- Cover for the opening through which a fitter works in the top of a pass box. It is closed once the build is done, and all later service is from elsewhere.
- Datum: centre of the opening, 508 mm square, and the cabinet's top face at 1100 above the floor.
- A foam gasket lies between top face and cover, 564 square outside and 23 wide. Spacers hold the gap at 2 mm, and the foam pushes up with 25 kPa.
- The top face has 20 M4 threads, 108 apart on a 540 square. Button heads are 2.2 high.
- A stiffening channel, 480 x 40 x 15, hangs below the middle of the cover.
- The cabinet must enter a wall opening 1110 high, screws included.
- Slight suction inside; 15 to 30 °C; alcohol wiping before installation.
- Make 600 a year.

Only 10 mm is left above the cabinet, so the cover stays flat. A flat sheet of 1.5 mm gives 1100 + 2 + 1.5 + 2.2 = 1105.7 over the screw heads, which still enters the 1110 opening. The stiffening goes underneath, where the channel has 14 mm to spare at each end inside the cabinet's opening.

I laser cut it from 304 with no bends. At 566 square it covers the gasket with 1 mm to spare all round. The corners are rounded to 8.

The sheet must not bow up between screws and let the foam go slack. The foam presses with 0.025 x 23 = 0.58 N/mm. Over 108 mm, a strip 26 wide and 1.5 thick that runs on past both screws rises by about 0.14 mm. Next to a corner it runs on past only one screw, and rises by about 0.35 mm. The foam is squeezed by 1 mm, so most of that remains.

The 20 holes are 5 mm, half a millimetre round each M4 screw, which takes up small errors in the welded top. They lie 13 from the edge.

The part in OpenSCAD (millimetres):

```openscad
// Lid. Closes the fitter's way in; all service is from the front, the rear and the chamber, so the wall may lie over it.
// z = 0 is the cover's underside, 2 above the cabinet's top face; x and y start from the opening's centre.

$fn = 96;

PLATE_T = 1.5; // sheet thickness
COVER_R = 8;
LID = 566;
LID_SCREWS = 540;
LID_ROW = 6;
COVER_HOLE = 5; // M4 with room for a welded body

eps = 0.01;

// Evenly spaced points round a rectangle, so many to a side with the corners.
function border(w, h, across, up) = [
    for (j = [0 : up - 1], i = [0 : across - 1])
        if (i == 0 || i == across - 1 || j == 0 || j == up - 1)
            [w * (i / (across - 1) - 0.5), h * (j / (up - 1) - 0.5)]
];

LID_HOLES = border(LID_SCREWS, LID_SCREWS, LID_ROW, LID_ROW);

module rounded_square(size, r) {
    offset(r = r)
        square([size[0] - 2 * r, size[1] - 2 * r], center = true);
}

difference() {
    linear_extrude(height = PLATE_T)
        rounded_square([LID, LID], COVER_R);

    for (p = LID_HOLES)
        translate([p[0], p[1], -eps])
            cylinder(d = COVER_HOLE, h = PLATE_T + 2 * eps);
}
```
